Needed: a disc on the lower end of a small motor spindle, which gives an optical fork six pulses a turn up to 8,000 rpm. It has two more jobs. It clamps the lower bearing's inner ring, and it limits how far the shaft rises when a user pulls the chuck off, to protect a wave washer: 0.3 at most.

Heights are from the inner ring's underside, downward. The ring is 8 inside and 12.5 outside; its shields must not be touched. The shaft is 7.97. An M8 × 1 nut, 13 across flats, tightens from below, with its upper face at 15.

The fixed bearing cap ends in a flat ring at 8, 19 inside and 44 outside. The fork's gap is 3.1 wide, centred at 14.5; it reaches from radius 24 in to radius 16.5. The chamber round the disc is 44 across. Clean, dry air. 120 a year.

All three jobs are faces on one axis, so one turned piece does them, in aluminium 6061. The slots are milled, and it is anodised black so that the fork sees no reflections.

The hub is 15 mm long and fills the space between ring and nut. Its upper end narrows from 14 to 12 mm, which presses on the inner ring and clears the shields.

A 22 mm shoulder stands 0.2 mm below the cap. The cap's opening is 19 mm, so the two overlap by 1.5 mm all round and meet squarely when the shaft is pulled.

The disc itself is 42 mm across and 1 mm thick, with about 1 mm free on each side in the fork and round its edge. Six slots, 3.5 mm wide, are cut 5 mm deep, to radius 16: just past the fork's reach. A 1.5 mm fillet supports the thin disc at its root.

The model, in OpenSCAD:

```openscad
// Speed disc. Six pulses a turn. Its hub clamps the lower bearing's inner ring; its shoulder meets the cap when the chuck is pulled, and spares the wave washer
// z = 0 is the disc's lower face, on the nut, and z points up; the inner ring's underside, from which the brief counts downward, is at z = 15

$fn = 96;

BREAK = 0.3;
BEARING_BORE = 8;
SHOULDER_D = 12;
CAP_T = 10;
CAP_REGISTER = 2;
DISC_D = 42;
DISC_T = 1;
DISC_HUB = 15;
DISC_HUB_D = 14;
DISC_SLOTS = 6;
SLOT_W = 3.5;
SLOT_DEPTH = 5;
STOP_D = 22;
STOP_GAP = 0.2;
STOP_FILLET = 1.5;
LOWER_BEARING_DROP = 4;

stop = DISC_HUB + LOWER_BEARING_DROP - CAP_T - CAP_REGISTER - STOP_GAP;
eps = 0.01;

// Revolves an outline of [diameter, height] about z.
module turned(outline) {
    rotate_extrude()
        polygon([for (p = outline) [p[0] / 2, p[1]]]);
}

// A slot with round ends, centred, along x.
module slot(length, width) {
    hull()
        for (side = [-1, 1])
            translate([side * (length - width) / 2, 0])
                circle(d = width);
}

difference() {
    turned(concat(
        [[BEARING_BORE, 0], [DISC_D, 0], [DISC_D, DISC_T]],
        // fillet between the disc and its shoulder
        [for (a = [270 : -3.75 : 180])
            [STOP_D + 2 * STOP_FILLET * (1 + cos(a)), DISC_T + STOP_FILLET * (1 + sin(a))]],
        [[STOP_D, stop], [DISC_HUB_D, stop], [DISC_HUB_D, DISC_HUB - 1], [SHOULDER_D, DISC_HUB],
         [BEARING_BORE + 2 * BREAK, DISC_HUB], [BEARING_BORE, DISC_HUB - BREAK]]
    ));

    translate([0, 0, -eps])
        linear_extrude(DISC_T + 2 * eps)
            for (i = [0 : DISC_SLOTS - 1])
                rotate(i * 360 / DISC_SLOTS)
                    translate([DISC_D / 2, 0])
                        slot(2 * SLOT_DEPTH, SLOT_W);
}
```
